A racing quadcopter needs a cover that guards its boards and nose camera and ties together the tops of four 5 mm posts, which stand at (±10.25, ±26) mm from the body's centre, y toward the tail, and take M3 countersunk screws with 6 mm heads from above, tightened to 0.5 N m. Accessories mount on four 2 mm holes at (±13, ±13), an aerial is tied down near the middle with a cable tie, and 130 mm propellers turning about (±69, ±69) must clear the edge by at least 2 mm. It may weigh 5 g, and we need 2,000 a year.

At 5 g the cover has to be thin and open. I use 2 mm quasi-isotropic carbon plate: a countersink 1.3 mm deep still leaves 0.7 mm under each screw head. Two side windows and one at the nose take out mass between the posts.

The propellers shape the outline. The front corners come nearest, and a 4 mm radius there leaves 2.6 mm. The sides are about 15 mm from the centreline, which would leave only 1 mm beside the accessory holes, so they swell to just over 16 mm there and leave about 2 mm.

Two slots, 2 x 8 mm and 6 mm between centres, take the aerial's tie. Every countersink opens upward and no edge is chamfered, so the plate is drilled, countersunk and routed in one set-up.

The model, in CadQuery:

```python
"""Top plate. Guards the boards and the camera, and ties the standoffs together."""

import cadquery as cq

PLATE_T = 2
POST_X, POST_Y = 10.25, 26  # the four posts, from the body's centre
M3_CLEAR = 3.4
HEAD_D = 6
TIE_X, TIE_W = 3, 2  # slots for cable ties
TOP_CORNERS = [(0, -29.2, 11), (9.6, -33.7, 3), (15.2, -28.4, 4), (15.2, -17, 15), (16.5, -12, 8), (14.9, -5, 25),
               (14.9, 6, 25), (16.6, 13, 8), (15.2, 19, 15), (14.3, 30.2, 4), (6.1, 30.2, 4), (6.1, 18, 4.5)]
SIDE_WINDOW = [(8.7, 6.3, 0.9), (1.8, 0, 0.9), (8.7, -16.6, 0.9)]
NOSE_WINDOW = [(0, -8.8, 0.8), (5.8, -22.8, 1.8), (-5.8, -22.8, 1.8)]
TOP_TIE_Y, TOP_TIE_L = 11.5, 8
ACCESSORY_PITCH, ACCESSORY_D = 26, 2
CORNERS = [(1, -1), (1, 1), (-1, 1), (-1, -1)]  # signs of x and y in each quarter; -y is the nose
POSTS = [(i * POST_X, j * POST_Y) for i, j in CORNERS]


def rounded(corners):
    """A polygon whose corners (x, y, radius) each have their own radius."""
    points = [(x, y) for x, y, radius in corners]
    shape = cq.Sketch().polygon(points + points[:1])
    for x, y, radius in corners:
        shape = shape.reset().vertices(cq.selectors.NearestToPointSelector((x, y, 0))).fillet(radius)
    return shape.reset()


def mirrored(corners):
    """The corners of the other side, in the same sense of turn."""
    return [(-x, y, radius) for x, y, radius in reversed(corners) if x]


windows = (
    cq.Workplane("XY")
    .placeSketch(rounded(SIDE_WINDOW), rounded(mirrored(SIDE_WINDOW)), rounded(NOSE_WINDOW))
    .extrude(PLATE_T)
)

result = (
    cq.Workplane("XY")
    .placeSketch(rounded(TOP_CORNERS + mirrored(TOP_CORNERS)))
    .extrude(PLATE_T)
    .cut(windows)
    .pushPoints([(-TIE_X, TOP_TIE_Y), (TIE_X, TOP_TIE_Y)])
    .slot2D(TOP_TIE_L, TIE_W, 90)
    .cutBlind(PLATE_T)
    .faces(">Z")
    .workplane(origin=(0, 0, PLATE_T))
    .rarray(ACCESSORY_PITCH, ACCESSORY_PITCH, 2, 2)
    .hole(ACCESSORY_D)
    .pushPoints(POSTS)
    .cskHole(M3_CLEAR, HEAD_D, 90)
)
```
